Design the loose half of a clamp that holds a syringe plunger by its end. The other half is a pivoting plate; both work inside the tail of a small model arm.

- Datum: the back of the thumb disc on the plunger's axis, x away from the piston.
- Thumb disc: 14 mm across, 1.4 mm thick. Stem: two crossed ribs, 10.8 x 1 mm.
- The part lies on the flat rib, opposite the other half. One M3 screw joins them at x = 5 mm, with two 7 mm washers between them.
- The tail's two side plates have inner faces 18.5 mm apart, and the clamp swings between them.
- Load on the pair: 11 N towards the piston, which is how the arm lifts, and up to 50 N away from it.
- Quantity 3,000 a year, used indoors.

The gap of 18.5 mm settles the width. At 18.3 mm the cap passes between the side plates with 0.1 mm each side, and they help to keep it from turning on its single screw.

The thumb disc needs a slot 14.2 mm long, which leaves a web of 2.05 mm at either end. The lifting pull stretches these webs. Even if the cap took all 11 N, that is 11 / (2 × 2.05 × 3) = 0.9 MPa in direct tension. Each half behind the disc hangs on one web, and 5.5 N about 4.3 mm from the web's middle adds some 11 MPa in bending. MDF bears both. A push bears on the solid part around the screw instead.

It is 3 mm MDF, laser-cut, 17 mm long. A 1.2 mm slot runs from the disc's slot to the rear edge and takes the upright rib.

CAD program (build123d, mm):

```python
"""Tail cap. x = 0 is the back of the thumb disc; z = 0 is the face on the flat rib, 0.5 mm from the plunger's axis."""

from build123d import *

T = 3
FIT = 0.2  # slot over tab
LEAD_IN = 0.5  # on the corners of every tab and trunnion
PLAY = 0.25  # beside each link
PIVOT_D = 3.2
RIB_T = 1
THUMB_D = 14
THUMB_T = 1.4
STICK_IN = 18.5
CLAMP_BACK = 8
CLAMP_BOLT = 5
CLAMP_END = 9
TAIL_BACK = 19.2  # the other half's reach towards the piston; here it only carries the rib's slot past the rear edge


def outline(*corners):
    """A face through corners (x, y), or (x, y, radius) where they are rounded; counter-clockwise."""
    with BuildSketch() as face:
        Polygon(*[corner[:2] for corner in corners], align=None)
        for x, y, radius in (corner for corner in corners if len(corner) == 3):
            fillet(face.vertices().sort_by_distance((x, y, 0))[0], radius)
    return face.sketch


def mirrored(*half):
    """Corners below the x axis, from left to right, and their images above it."""
    return [*half, *[(x, -y, *radius) for x, y, *radius in reversed(half)]]


def tabs(width, span=2 * T):
    """A bar along y whose ends are tabs or trunnions, with their lead-in; on an edge at y = 0, it is one tab."""
    with BuildSketch() as bar:
        Rectangle(width, span)
        chamfer(bar.vertices(), LEAD_IN)
    return bar.sketch


def thumb_slot():
    """Takes a plunger's thumb disc, whose back is at x = 0, and its upright rib."""
    with BuildSketch() as cut:
        with Locations((-THUMB_T / 2, 0)):
            Rectangle(THUMB_T + FIT, THUMB_D + FIT)
        Rectangle(TAIL_BACK + 1, RIB_T + FIT, align=(Align.MAX, Align.CENTER))
    return cut.sketch


def plunger_plate(width, back=CLAMP_BACK, tab=0, reach=0):
    """One jaw of a plunger clamp, with trunnions at `reach` if `tab` is given."""
    with BuildSketch() as face:
        add(outline(*mirrored((-back, -width / 2, 1), (CLAMP_END, -width / 2, 1))))
        if tab:
            with Locations((reach, 0)):
                add(tabs(tab, width + 2 * (PLAY + T) - FIT))
        add(thumb_slot(), mode=Mode.SUBTRACT)
        with Locations((CLAMP_BOLT, 0)):
            Circle(PIVOT_D / 2, mode=Mode.SUBTRACT)
    return face.sketch


with BuildPart() as cap:
    extrude(plunger_plate(STICK_IN - FIT), T)

result = cap.part
```
